- For a servo motor's optical encoder: sets the circuit board's distance and holds the lamp in line with the disc's code track.
- Datum: the bearing shield's recessed face, z = 0, counted rearward; the recess is 44.2 across. Angles run counterclockwise seen from the front.
- Shield: three M2 threads on radius 19 at 0°, 120° and 240°; a 1.6 mm hole, 1.2 deep, on radius 19.5 at 30° for clocking.
- Board: 44 across, front face at z 8.5, held by the same screws.
- Disc: 32 across, turning, front face at z 6.1.
- Lamp: 4.6 across and 3.1 long, at radius 13.3 and 270°, shining rearward. Two leads, 2.54 apart, run to the board at radius 18.
- Bearing retainer: 1.2 thick, sprung rearward by up to 0.08 where it presses on the bearing, to radius 15; ears to 19.8 and screw heads to z 2.6 at 60°, 180° and 300°.
- Near 95 °C. Annual quantity 60,000.

The frame fixes an optical distance near 95 °C, so it is moulded in PPS-GF40, which keeps its size when hot.

It is a ring of 44 mm with a 2 mm wall, 8.5 mm high, thickened to 4.6 mm bosses round the three screws. The screws pass right through and clamp board, frame and shield together.

An arm reaches in from the wall at 270°. It starts 1.5 mm above the shield. The retainer, sprung by the bearing, reaches 1.28 mm, so about 0.2 mm is left between them. On its 0.9 mm floor the lamp stands in a cup with 0.04 mm of glue all round. The lamp's top ends at 5.5 mm, 0.6 mm short of the disc. A slot in the cup lets the leads out toward the wall.

The mould parts at the arm's underside, so the cup draws without a slide. A tapered peg, 1 mm long, clocks the frame in the shield's hole and so puts the lamp at its angle.

CAD program (OpenSCAD, mm):

```openscad
// Encoder frame. A ring that spaces the board from the shield, with an arm that holds the lamp under the code track.
//
// Here z runs forward, against the brief's count: the shield's face is at z = 0, and the board's at z = -8.5.

$fn = 96;
eps = 0.01;

ENCODER_D = 44;
ENCODER_SCREW_R = 19;
PEG_R = 19.5;
PEG_D = 1.5;
PEG_ANGLE = 30;
ENCODER_H = 8.5;
ENCODER_WALL = 2;
ENCODER_BOSS_D = 4.6;
ARM_Z = 1.5;
ARM_T = 0.9;
CUP_H = 3.2;
TRACK_R = 13.3;
LAMP_D = 4.6;
LAMP_PITCH = 2.54;
LAMP_LEAD_R = 18;
GLUE_GAP = 0.04;
CLEARANCE = 2.4;  // for an M2 screw

ROOM_R = ENCODER_D / 2 - ENCODER_WALL;
FILLET_R = 0.8;
LEAN = (ENCODER_H - ARM_Z) * tan(0.7);  // what the draft takes off a wall at its foot

// A full-height round, straight above the parting plane and tapered to foot_r below it.
module drafted(r, foot_r, over = 0) {
    depth = ENCODER_H - ARM_Z;
    end_r = r + (foot_r - r) * (depth + over) / depth;
    rotate_extrude()
        polygon([
            [0, -ENCODER_H - over],
            [end_r, -ENCODER_H - over],
            [r, -ARM_Z],
            [r, over],
            [0, over]
        ]);
}

// A boss on the x axis, with fillets where it meets the inside of the ring.
module boss(at, r) {
    fillet_at = ROOM_R - FILLET_R;
    a = acos((pow(at, 2) + pow(fillet_at, 2) - pow(r + FILLET_R, 2)) / (2 * at * fillet_at));

    translate([at, 0, 0])
        drafted(r, r - LEAN);
    for (side = [-1, 1]) {
        dir = [cos(a), side * sin(a)];
        difference() {
            translate([0, 0, -ENCODER_H])
                linear_extrude(height = ENCODER_H)
                    polygon([[at, 0], fillet_at * dir, (ROOM_R + ENCODER_WALL / 2) * dir]);
            translate([fillet_at * dir[0], fillet_at * dir[1], 0])
                drafted(FILLET_R, FILLET_R + LEAN, eps);
        }
    }
}

module wall() {
    difference() {
        drafted(ENCODER_D / 2, ENCODER_D / 2 - LEAN, $fn = 192);
        drafted(ROOM_R, ROOM_R + LEAN, eps, $fn = 192);
    }
    for (k = [0:2])
        rotate([0, 0, k * 120])
            boss(ENCODER_SCREW_R, ENCODER_BOSS_D / 2);
    rotate([0, 0, PEG_ANGLE])
        boss(PEG_R, PEG_D / 2 + 0.5);
}

// A round at the code track, with a straight run out toward the ring.
module lamp_outline(r, width, length) {
    translate([0, -TRACK_R]) {
        circle(r);
        translate([-width / 2, -length])
            square([width, length]);
    }
}

difference() {
    union() {
        wall();

        // arm and cup for the lamp
        translate([0, 0, -ARM_Z - CUP_H + 0.2])
            linear_extrude(height = CUP_H - 0.2)
                lamp_outline(LAMP_D / 2 + 1, LAMP_D + 2, ENCODER_D / 2 - 1.2 - TRACK_R);

        // a peg that clocks it on the shield
        rotate([0, 0, PEG_ANGLE])
            translate([PEG_R, 0, 0])
                cylinder(h = 1, r1 = PEG_D / 2, r2 = PEG_D / 2 - 0.15);
    }

    // screw holes
    for (k = [0:2])
        rotate([0, 0, k * 120])
            translate([ENCODER_SCREW_R, 0, 0])
                drafted(CLEARANCE / 2 - 0.1, CLEARANCE / 2, eps);

    // room for the lamp and its leads
    translate([0, 0, -ARM_Z - ARM_T - CUP_H])
        linear_extrude(height = CUP_H)
            lamp_outline(LAMP_D / 2 + GLUE_GAP, LAMP_PITCH + 1, LAMP_LEAD_R + 1 - TRACK_R);
}
```
